One small gearbox housing serves four drives in a toy robot, so 240,000 are needed a year. The datum is the motor's front face and shaft axis. The motor, 20.1 mm across with flats 15.1 apart and a 6.1 mm boss, lies behind the face and must be held by its front end. In each drive a rib or post of the robot stands 27.2 mm behind the face, 0.2 mm clear of the motor's tail. Ahead of it, three gears with 18.5 mm wheels stand in line at 11.25, 22.5 and 33.75 mm. The first two turn on fixed 2 mm pins that start 1 mm ahead of the face, and their undersides are at 4.1 and 2.2 mm. The third has a 2 mm shaft that turns and, in three of the drives, passes out at the back, where a jam loads the case with about 25 N. A lid closes the box at 9.4 mm, with one 2.2 mm tapping screw 6.9 mm beyond the motor axis, where the lid reaches down to 7.4 mm. Two 2.2 mm screws pass through box and lid at 42.95 mm, 8.2 mm to each side, to mount it.

The motor goes in from one side and the gears from the other. I use that split for the mould: sleeve in one half, box in the other, and no slides. ABS is stiff and accurate enough to hold the gear centres.

The sleeve is 7 mm deep. At its bottom it is slightly tighter than the motor and it opens toward its mouth, so the motor presses in and stays while the robot is built. ABS relaxes and the grip fades with it; from then on the rib or post behind the motor keeps it in the sleeve.

The floor is 2 mm thick and the side walls 1.1 to 1.3 mm, which leaves about 0.4 mm beside the wheels. The fixed pins sit in 2.04 mm holes. A small boss round the first pin lifts its gear over the second one's wheel.

The turning shaft runs in a plain 2.1 mm hole. In a jam the pressure is about 25 / (2 × 2) = 6 MPa, briefly and at low speed, so I leave out a bush.

CAD program (build123d, mm):

```python
"""Gear case."""

from math import acos, copysign, radians, tan
from build123d import *

DRAFT = 1.0
BOSS_DRAFT = 0.6
PLAN = Plane.XY
PILOT_D = 2.1
SMALL_PILOT_D, SMALL_CLEAR_D, SMALL_BOSS_D = 1.75, 2.4, 4.4
MODULE, PINION_TEETH, WHEEL_TEETH = 0.5, 9, 36
CENTRES = MODULE * (PINION_TEETH + WHEEL_TEETH) / 2
OUTPUT_X = 3 * CENTRES
CASE_PLAN = [(-12, -10.9, 8), (OUTPUT_X + 11.9, -10.9, 2.7), (OUTPUT_X + 11.9, 10.9, 2.7), (-12, 10.9, 8)]
CASE_WALL = 1.3
CASE_FLOOR = 2
CASE_TOP = 9.4
GEAR_Z = (4.1, 2.2, 2.3)  # first and second compound gear, output gear
CASE_SCREWS, LID_SCREW, LID_WELL_Z = [(OUTPUT_X + 9.2, 8.2), (OUTPUT_X + 9.2, -8.2)], (-6.9, 0), 7.4
AXLE_D = 2
RUN_D = 2.1
MOTOR_D = 20.1
MOTOR_FLATS = 15.1
MOTOR_BOSS_D = 6.1
MOTOR_SLEEVE = 7


def rect(u0, u1, v0, v1, r=0):
    return [(u0, v0, r), (u1, v0, r), (u1, v1, r), (u0, v1, r)]


def inset(corners, by):
    """An outline of corners (u, v, radius) with every edge moved inward."""
    pts = [Vector(*c[:2]) for c in corners]
    hand = copysign(1, sum(a.cross(b).Z for a, b in zip(pts, pts[1:] + pts[:1])))
    moved = []
    for i, p in enumerate(pts):
        a, b = (p - pts[i - 1]).normalized(), (pts[(i + 1) % len(pts)] - p).normalized()
        q = p + Vector(-a.Y - b.Y, a.X + b.X) * (hand * by / (1 + a.dot(b)))
        r = corners[i][2] if len(corners[i]) > 2 else 0
        moved.append((q.X, q.Y, r and max(r - by * copysign(1, a.cross(b).Z * hand), 0.4 * r)))
    return moved


def outline(corners, on=PLAN, at=0):
    """A closed wire through corners (u, v, radius) on a plane."""
    n, pts = len(corners), [Vector(c[0], c[1], at) for c in corners]
    ways = [(pts[(i + 1) % n] - pts[i]).normalized() for i in range(n)]
    half = [acos(max(-1, min(1, ways[i - 1].dot(ways[i])))) / 2 for i in range(n)]
    want = [(c[2] if len(c) > 2 else 0) * tan(h) for c, h in zip(corners, half)]
    room = [min(1, 0.94 * (pts[(i + 1) % n] - pts[i]).length / max(want[i] + want[(i + 1) % n], 1e-9)) for i in range(n)]
    reach = [want[i] * min(room[i - 1], room[i]) for i in range(n)]
    edges, to = [], on.from_local_coords
    for i, p in enumerate(pts):
        if reach[i]:
            crown = p + (ways[i] - ways[i - 1]).normalized() * (reach[i] * tan(half[i] / 2))
            edges.append(Edge.make_three_point_arc(to(p - ways[i - 1] * reach[i]), to(crown), to(p + ways[i] * reach[i])))
        edges.append(Edge.make_line(to(p + ways[i] * reach[i]), to(pts[(i + 1) % n] - ways[i] * reach[(i + 1) % n])))
    return Wire(edges)


def lofted(*runs):
    """One solid from runs of sections: each run is smooth, and a crease lies where two runs share a section."""
    if len(runs) == 1:
        return Solid.make_loft(runs[0], ruled=len(runs[0]) == 2)
    faces = []
    for k, run in enumerate(runs):
        *sides, first, last = Solid.make_loft(run, ruled=len(run) == 2).faces()
        faces += sides + [first] * (k == 0) + [last] * (k == len(runs) - 1)
    return Solid(Shell(faces)).fix()


def slab(corners, lo, hi, on=PLAN, draft=DRAFT, ease=0):
    """An outline drawn from lo to hi, narrowing by the draft, with its far edge rounded by ease."""
    way, slope = copysign(1, hi - lo), tan(radians(draft))
    level = lambda short, extra: outline(inset(corners, (abs(hi - lo) - short) * slope + extra), on, hi - way * short)
    if not ease:
        return lofted([outline(corners, on, lo), level(0, 0)])
    knee = level(ease, 0)
    return lofted([outline(corners, on, lo), knee], [knee, level(0.3 * ease, 0.32 * ease), level(0, ease)])


def rod(at, lo, hi, d, on=PLAN, draft=0):
    """A round of diameter d at lo that narrows toward hi by the draft (widens, if it is negative)."""
    base = Plane(on.from_local_coords((*at, lo)), on.x_dir, on.z_dir * copysign(1, hi - lo))
    base = Plane(base.origin, (base.x_dir * 3 + base.y_dir * 2).normalized(), base.z_dir)
    if not draft:
        return Solid.make_cylinder(d / 2, abs(hi - lo), base)
    return Solid.make_cone(d / 2, d / 2 - abs(hi - lo) * tan(radians(draft)), abs(hi - lo), base)


def bore(at, mouth, end, d, on=PLAN):
    """A cored hole of diameter d at its end, which opens toward its mouth by the draft."""
    return rod(at, end, mouth, d, on, -BOSS_DRAFT)


def pilot(at, mouth, end, on=PLAN, d=PILOT_D):
    """A cored hole for a tapping screw, of diameter d where the thread grips."""
    return rod(at, mouth, end, d + 0.08, on, BOSS_DRAFT)


def motor_outline(grow, lo, hi, draft=0, at=(0, 0), turn=0):
    """The section of a 130 motor's can, grown by an amount, drawn from lo to hi."""
    flats = slab(rect(-15, 15, -MOTOR_FLATS / 2 - grow, MOTOR_FLATS / 2 + grow), lo, hi, draft=draft)
    return (rod((0, 0), lo, hi, MOTOR_D + 2 * grow, draft=draft) & flats).solid().moved(Location((*at, 0), (0, 0, turn)))


def motor_sleeve(z, at=(0, 0), turn=0):
    mouth = z - MOTOR_SLEEVE
    seat, lead_in = motor_outline(-0.055, z + 1, mouth - 1, -BOSS_DRAFT, at, turn), motor_outline(-0.1, mouth + 0.8, mouth - 0.2, -30, at, turn)
    return motor_outline(1.3, z, mouth, BOSS_DRAFT, at, turn).cut(seat).cut(lead_in)


with BuildPart() as case:
    add(slab(CASE_PLAN, 0, CASE_TOP, draft=BOSS_DRAFT))
    add(slab(inset(CASE_PLAN, CASE_WALL - 0.1), CASE_TOP + 1, CASE_FLOOR, draft=BOSS_DRAFT), mode=Mode.SUBTRACT)
    add([rod(at, 1, CASE_TOP, 4.7, draft=BOSS_DRAFT) for at in CASE_SCREWS])
    add([rod(LID_SCREW, 1, LID_WELL_Z, SMALL_BOSS_D, draft=BOSS_DRAFT), rod((CENTRES, 0), 1, GEAR_Z[0] - 0.1, 4.2, draft=BOSS_DRAFT)])
    add(motor_sleeve(0))
    add([bore(at, CASE_TOP + 1, -1, SMALL_CLEAR_D - 0.1) for at in CASE_SCREWS], mode=Mode.SUBTRACT)
    add([rod((0, 0), -1, 3, MOTOR_BOSS_D + 0.1), rod((OUTPUT_X, 0), -1, 3, RUN_D), pilot(LID_SCREW, LID_WELL_Z + 1, 1.2, d=SMALL_PILOT_D)], mode=Mode.SUBTRACT)
    add([rod((k * CENTRES, 0), 1, CASE_TOP, AXLE_D + 0.04) for k in (1, 2)], mode=Mode.SUBTRACT)

result = case.part
```
